A leg unit of a walking robot hangs from the trunk by one side of its frame. This part is that side: it joins the gear case, the hip axles and the trunk's hanger.

From the crank axis, x along the robot and y up, in mm:
- Gear case: 18 mm pilot at (0, 0), 1.4 mm high; M4 screws 33 mm out, at 0°, 90°, 180° and 270°.
- Hip axles, 10 mm: (±76, 69). They must line up with the opposite frame side.
- M4 screws to two spacer blocks: (±59, 64).
- Four M4 standoffs to the hanger: (±20, 50) and (±20, 69).
- Sensor board on two M3 screws, 41 and 50 mm out at 45°.
- A top plate lies at y = 77.
- Cranks sweep a 37 mm radius, 7 mm outside the case. Screw heads there are 2.2 mm high.
- Loads: 12.5 N·m about the crank axis, and 61 N from a foot up to 85 mm to one side of this part.
- 8 a year.

Everything bolts to flat faces, so I cut the part from 3 mm 6061-T6 sheet by laser. The pilot and axle holes are reamed afterwards, since they align the frame.

The standoffs decide the load. They sit 22 mm from the middle of their pattern, so 12.5 N·m puts 12.5/(4 × 0.022) = 142 N on each, and the foot adds about 15 N. On a 4 mm screw in 3 mm of metal that is 13 MPa. The foot's offset also pulls on each with up to 61 × 85/(2 × 19) = 136 N. With 2.2 mm screw heads on it, the plate still clears the cranks by 1.8 mm.

The outline follows the holes: a 44 mm radius round the gear case, straight flanks 130 mm apart, and two ears that reach out to the hip axles. The top edge ends at y = 77 under the top plate.

Seven windows with 4 mm corners lighten it. The metal between them runs from the case to the hips and standoffs, and one bar at 45° carries the sensor board, with its M3 threads in the plate.

CAD program (build123d, mm):

```python
"""Inner plate."""

import math
from build123d import *

HIP = (76, 69)  # from the crank shaft
INDEX_ANGLE = 45
CASE_SCREW_R = 33
LID_PILOT = (18, 1.4)  # on the crank lids, for the side plates
SIDE_T, OUTER_T, SIDE_HALF, SIDE_WAIST, SIDE_CHIN_R = 3, 1.5, 65, 8, 44
SIDE_WINDOWS = [  # corners of the windows in the inner plate
    [(-59, 55), (-59, 9), (-13, 9), (-8, 22), (-29, 43), (-29, 55)], [(14, 7), (59, 7), (59, 49)],
    [(-51, -8), (-12, -8), (-7, -14), (-7, -27), (-18, -35)], [(51, -8), (18, -35), (7, -27), (7, -14), (12, -8)],
    [(-12, 44), (12, 44), (12, 71), (-12, 71)], [(-51, 61), (-29, 61), (-29, 72), (-51, 72)], [(29, 41), (51, 58), (51, 72), (29, 72)]]
TOP_Y = 77
BLOCK_X = 59
BLOCK_SCREW_Y = 64
AXLE_D = 10
AXLE_EAR = (8, 12)
STANDOFF_X = 20
STANDOFF_Y = (50, 69)
INDEX_SCREWS = (41, 50)
CLEAR = {3: 3.4, 4: 4.5, 5: 5.5}


def polar(r, angle, about=(0, 0)):
    return (about[0] + r * math.cos(math.radians(angle)), about[1] + r * math.sin(math.radians(angle)))


def heading(p, q):
    return math.degrees(math.atan2(q[1] - p[1], q[0] - p[0]))


def ring_of(r, count, first=0):
    return [polar(r, first + 360 * k / count) for k in range(count)]


CASE_SCREWS = ring_of(CASE_SCREW_R, 4)
STANDOFFS = [(x, y) for y in STANDOFF_Y for x in (-STANDOFF_X, STANDOFF_X)]
HIPS = [(way * HIP[0], HIP[1]) for way in (-1, 1)]
INDEX_HOLES = [polar(r, INDEX_ANGLE) for r in INDEX_SCREWS]
inner = True

chin = heading((0, 0), (SIDE_HALF, SIDE_WAIST)) - math.degrees(math.acos(SIDE_CHIN_R / math.hypot(SIDE_HALF, SIDE_WAIST)))
x, y = polar(SIDE_CHIN_R, chin)
ear, root = AXLE_EAR
flank = [(x, y), (SIDE_HALF, SIDE_WAIST), (SIDE_HALF, HIP[1] - root), (HIP[0] + ear, HIP[1] - ear), (HIP[0] + ear, TOP_Y)]
with BuildPart() as plate:
    with BuildSketch() as outline:
        with BuildLine():
            Polyline(*flank, *[(-a, b) for a, b in flank[::-1]])
            ThreePointArc((-x, y), (0, -SIDE_CHIN_R), (x, y))
        make_face()
        fillet(outline.vertices().group_by(Axis.Y)[1], 12)
        fillet(outline.vertices().filter_by(lambda v: v.Y > HIP[1] - root - 1), 3)
    extrude(amount=SIDE_T if inner else OUTER_T)
    Hole(LID_PILOT[0] / 2)
    with Locations(HIPS):
        Hole(AXLE_D / 2)
    with Locations(*CASE_SCREWS, (-BLOCK_X, BLOCK_SCREW_Y), (BLOCK_X, BLOCK_SCREW_Y), *(STANDOFFS if inner else [])):
        Hole(CLEAR[4] / 2)
    if inner:
        with Locations(INDEX_HOLES):
            Hole(1.5)
        with BuildSketch() as windows:
            for window in SIDE_WINDOWS:
                Polygon(window, align=None)
            fillet(windows.vertices(), 4)
        extrude(amount=SIDE_T, mode=Mode.SUBTRACT)

result = plate.part
```
